A bolted tube flattens under its bolts. This insert goes inside the end of a bumper leg and takes the squeeze.

- The leg is mild steel tube, 16 mm outside and 13 mm inside, with an open end.
- Two M6 bolts cross it through 6.6 mm holes, 15 and 45 mm from that end, both in one plane through the axis.
- Each bolt is tightened to about 7 kN.
- The insert must lie flush with the open end, and must not turn or slide afterwards.
- Beyond 75 mm from the end the tube may start to bend.
- 2,000 a year.

A 1.5 mm wall in mild steel collapses at roughly 73 N for each millimetre of length. Over the 25 mm or so that a bolt head engages, that is under 2 kN, and the bolt pulls with 7. So the tube needs a solid filling.

Plain round bar of 12.7 mm is a stock size and slides into the 13 mm bore with 0.15 mm all round. S235 welds to the tube without fuss.

The piece is 55 mm long. It starts flush with the leg's end, where the weld goes, and runs 10 mm past the inner bolt, so that both bolts have metal on either side. It also stops 20 mm short of where the bend may begin. Two 6.6 mm cross holes match the tube's. Saw and drill jig are all it needs.

The model, in OpenSCAD:

```openscad
// Bumper core. It lies along y, and the bolts cross it along z. The leg's open end is at y = 115; y = 0 is at the bumper's loop, beyond the bend.

$fn = 96;

clear_m6 = 6.6;
bumper_leg = 115;
bumper_holes = [70, 100];
bumper_core = [12.7, 55];  // bar in each leg's end, on which the bolts draw
eps = 0.1;

d = bumper_core[0];
length = bumper_core[1];

difference() {
    translate([0, bumper_leg, 0])
        rotate([90, 0, 0])
            cylinder(d = d, h = length);

    for (y = bumper_holes)
        translate([0, y, 0])
            cylinder(d = clear_m6, h = d + 2 * eps, center = true);
}
```
